A changeover relay needs a contact on each spring blade that can close against a fixed contact on either side.

- Blade: 0.3 mm thick and 5.2 mm wide, with a 2 mm hole centred 2.6 mm from its end.
- Fixed contacts: flat, 4 mm in diameter, one on each side of the blade. Their faces are 2.5 mm apart. While one side is closed, the other must be open by 0.8 mm.
- Motion: the blade swings about a hinge 24 mm from the hole, so the contact meets the flat faces tilted by up to 2.6 degrees.
- Force: 0.2 N on the normally closed side, 0.38 N on the normally open side.
- Duty: 10 A at 250 V AC, ambient -40 to +70 C.
- Quantity: 1,000,000 a year, two in each relay.

Both sides of the blade switch current, so both need a contact face. One silver rivet provides them: the first dome is cold headed, and the end of the shank is coined into a second, equal dome once it is through the blade.

The overall thickness is what the gap leaves, 2.5 - 0.8 = 1.7 mm. With 0.3 mm of blade, each dome is 0.7 mm high.

The faces are domed because the contact never arrives quite parallel. A flat face would land on its rim. With a radius of 8 mm, a tilt of 2.6 degrees moves the touching point only 8 x sin 2.6° = 0.36 mm from the centre.

Fine silver is chosen for the low force: at 0.2 N, an oxide film on copper could keep the circuit open. The 2 mm shank fills the blade's hole, and the 4 mm heads leave 0.6 mm of blade on each side.

The part in build123d (millimetres):

```python
"""Moving contact. A rivet whose shank is coined into a second dome behind the blade."""

from build123d import *

BLADE_T = 0.3
CONTACT_D = 4
MOVING_H = 0.7
DOME_R = 8
SHANK_D = 2
UP = (Align.CENTER, Align.CENTER, Align.MIN)

crown = BLADE_T / 2 + MOVING_H
with BuildPart() as contact:
    with Locations((0, 0, BLADE_T / 2)):
        Cylinder(CONTACT_D / 2, 2 * MOVING_H, align=UP)
    with Locations((0, 0, crown - DOME_R)):
        Sphere(DOME_R, mode=Mode.INTERSECT)
    Cylinder(SHANK_D / 2, BLADE_T / 2, align=UP)
    mirror(about=Plane.XY)

result = contact.part
```
